The supply cord of a window cleaning robot runs through a soft sleeve with a 6 mm neck, 2.6 mm long between collars of up to 8.4 mm that stop push and pull, and this part must close the saddle that holds the neck, so that a 12 N pull on the cord can't work it loose. The saddle is a 2 mm thick wall with a flat lower face, taken as z = 0; the cord's axis is at z = 4.5 mm, in a slot 5.2 mm wide that is round at its top and open below, where its sides lean out by 1 degree, and pilot holes for 2.2 mm thread-forming screws lie 8.5 mm to each side. It sits inside the shell, in dry air, and 50,000 are needed a year.

The saddle supplies the upper half of a round grip, so this piece supplies the lower half. A flat bar, 22.6 x 5.6 mm and 2.4 mm thick, lies against the saddle's face. It has two 2.5 mm holes for the screws.

From its middle a tongue 2 mm thick rises into the slot, with about 0.2 mm of play on each side. The tongue's top is hollowed to the same 2.6 mm radius as the slot's round end. When the bar is screwed flat, the two close to a 5.2 mm circle and squeeze the 6 mm neck by 0.8 mm. The bar's seat sets the squeeze, so it doesn't depend on how hard the screws are turned.

The load is small and the air dry, so ABS is enough. The bar and tongue mould in a plain two-plate tool without slides.

The part in build123d (millimetres):

```python
"""Cord clamp, drawn at its height in the robot: the saddle's lower face, the brief's z = 0, is at SADDLE_Z. The cord runs along x."""

import math
from build123d import *

DRAFT = 0.6
DECK_Z = 73.5  # the cutter for the tongue's hollow reaches up to here
CORD_Z = 64.5
SADDLE_Z = 60
CLAMP_SCREW_Y = 8.5
CLAMP_T = 2.4
CLAMP_GRIP = 5.2
SMALL_CLEAR_D = 2.5


def tan(degrees):
    return math.tan(math.radians(degrees))


def prism(outline, z0, z1, draft=DRAFT):
    """An outline drawn from height z0 to z1; it narrows by the draft on its way, or widens if that is negative."""
    way, solids = math.copysign(1, z1 - z0), []
    for face in outline.faces():
        solid = Solid.extrude(face.moved(Pos(0, 0, z0)), (0, 0, z1 - z0))
        sides = [f for f in solid.faces() if abs(f.normal_at().Z) < 0.5]
        solids.append(solid.draft(sides, Plane((0, 0, z0), z_dir=(0, 0, way)), draft) if draft else solid)
    return Compound(solids)


def rib(x0, x1, y0, y1, z0, z1, draft=DRAFT):
    """A drafted block with its root at z0."""
    return prism(Face.make_rect(abs(x1 - x0), abs(y1 - y0)).moved(Pos((x0 + x1) / 2, (y0 + y1) / 2)), z0, z1, draft)


def notch(d, z, top, length):
    """A slot along x, round about height z and open toward top."""
    way, lean = math.copysign(1, top - z), abs(top - z) * tan(1)
    with BuildPart() as slot:
        with BuildSketch(Plane.YZ):
            with BuildLine():
                ThreePointArc((-d / 2, z), (0, z - way * d / 2), (d / 2, z))
                Polyline((d / 2, z), (d / 2 + lean, top), (-d / 2 - lean, top), (-d / 2, z))
            make_face()
        extrude(amount=length / 2, both=True)
    return slot.part


with BuildPart() as clamp:
    with BuildSketch(Plane.XY.offset(SADDLE_Z - CLAMP_T)):
        SlotCenterToCenter(2 * CLAMP_SCREW_Y, 5.6, rotation=90)
        with GridLocations(0, 2 * CLAMP_SCREW_Y, 1, 2):
            Circle(SMALL_CLEAR_D / 2, mode=Mode.SUBTRACT)
    extrude(amount=CLAMP_T)
    add(rib(-1, 1, 0.15 - CLAMP_GRIP / 2, CLAMP_GRIP / 2 - 0.15, SADDLE_Z, CORD_Z - 1.6) - notch(CLAMP_GRIP, CORD_Z, DECK_Z, 4))

result = clamp.part
```
